- Seats a depth camera's foot on a robot's 3 mm sheet bridge, so that knocks don't work its screws loose.
- Datum: bridge top, under the foot's centre; x rearward, y across, z up, in mm.
- Foot: sole 46 x 64 with rounded corners. It widens to 56 x 78 at 15 above the sole. Four blind holes for thread-forming M3 screws, 9 deep, at (±13, ±22).
- A cable leaves the foot's back at y = 0, with its 6.4 mm sleeve centred 9 above the sole.
- Bridge: front edge at x = -28; 3.4 holes at (±13, ±22), (-19, ±49) and (8, ±49), open from below.
- Load: camera 0.57 kg; its tilt motor gives up to 0.3 N m.
- Ten a year; room temperature.

Four screws in soft plastic shouldn't take side knocks, so the foot sits in a pocket 2 mm deep with 0.3 mm of play all round. The pocket's walls flare outward by 1 mm, which guides the foot in.

In plain 3.4 mm holes the screws would still take a side knock first: each would have only 0.2 mm of play all round, 0.1 mm less than the foot has in the pocket. The foot can shift by 0.3 mm each way in the pocket, which makes 0.42 mm toward a corner, and the cradle by 0.4 mm on the bridge, as its own screws have 0.2 mm of play in each of the two. Together that is 0.82 mm, more than the 0.75 mm that a 4.5 mm hole leaves. So the cradle's four holes at (±13, ±22) are 5 mm, which leaves 1 mm round each screw. The screws pass through the bridge too, and its designer is asked to open the same four holes from 3.4 to 5 mm; only then does the foot meet the pocket's wall first. A 5.7 mm screw head would have just 0.35 mm of seat round such a hole, so each of these screws gets an M3 washer, 7 mm across and 0.5 mm thick.

Below the pocket 7 mm of material remains. With the 3 mm bridge and the 0.5 mm washer, an M3 x 16 screw from underneath enters the foot by 5.5 mm and can't touch the bottom of its 9 mm hole. The cradle's own four screws stand at y = ±49, beyond the foot's widest part, which sets the width of 116 mm. The top is 9 mm above the bridge and stays under the cable's sleeve.

A lip 5 mm thick hangs 12 mm over the bridge's front edge with 0.5 mm of play, so the holes line up roughly when the cradle is laid on. A narrower tongue runs on behind.

Pocket, lip and holes come in one piece from nylon powder. Milling would need two set-ups and much more stock, and a mould can't pay for itself over ten pieces.

The model, in CadQuery:

```python
"""Camera cradle. It lies on the bridge at z = 0, under the camera's neck; its lip hooks over the bridge's front edge."""

import cadquery as cq

CLEAR = {3: 3.4, 4: 4.5, 5: 5.5, 6: 6.6}
BRIDGE_X = -116.5
BRIDGE_L = 141
CAMERA_X = -159
FOOT_SOLE = (46, 64)
FOOT_SCREWS = [(x, y) for x in (-13, 13) for y in (-22, 22)]
FOOT_SCREW_HOLE = 5  # M3, with play so that the pocket takes a side knock first; the bridge's 3.4 mm holes must be opened to match
CRADLE_W, CRADLE_T, CRADLE_POCKET, CRADLE_LIP_T, CRADLE_LIP_H, CRADLE_LIP_PLAY = 116, 9, 2, 5, 12, 0.5
CRADLE_FRONT = BRIDGE_X - BRIDGE_L / 2 - CRADLE_LIP_PLAY - CRADLE_LIP_T - CAMERA_X
CRADLE_BACK, CRADLE_TONGUE, CRADLE_TONGUE_W = 17, 28, 74
CRADLE_SCREWS = [(x, y) for x in (-19, 8) for y in (-49, 49)]
FROM_X = (False, True, False)

front = cq.Workplane("XY", origin=(CRADLE_FRONT, 0, 0))
tongue = front.box(CRADLE_TONGUE - CRADLE_FRONT, CRADLE_TONGUE_W, CRADLE_T, centered=FROM_X)
lip = front.box(CRADLE_LIP_T, CRADLE_W, CRADLE_LIP_H, centered=FROM_X).translate((0, 0, -CRADLE_LIP_H))

cradle = (
    front.box(CRADLE_BACK - CRADLE_FRONT, CRADLE_W, CRADLE_T, centered=FROM_X)
    .union(tongue)
    .union(lip)
    .edges("|Z")
    .filter(lambda e: e.Center().z > 0 and e.Center().x > 0)
    .fillet(2)
)

pocket_floor = cq.Sketch().rect(FOOT_SOLE[0] + 0.6, FOOT_SOLE[1] + 0.6).vertices().fillet(4).reset()
pocket_rim = cq.Sketch().rect(FOOT_SOLE[0] + 2.6, FOOT_SOLE[1] + 2.6).vertices().fillet(5).reset()
pocket = (
    cq.Workplane("XY", origin=(0, 0, CRADLE_T - CRADLE_POCKET))
    .placeSketch(pocket_floor, pocket_rim.moved(cq.Location(cq.Vector(0, 0, CRADLE_POCKET))))
    .loft()
)

result = (
    cradle.cut(pocket)
    .copyWorkplane(cq.Workplane("XY", origin=(0, 0, CRADLE_T)))
    .pushPoints(CRADLE_SCREWS)
    .hole(CLEAR[3])
    .copyWorkplane(cq.Workplane("XY", origin=(0, 0, CRADLE_T)))
    .pushPoints(FOOT_SCREWS)
    .hole(FOOT_SCREW_HOLE)
)
```
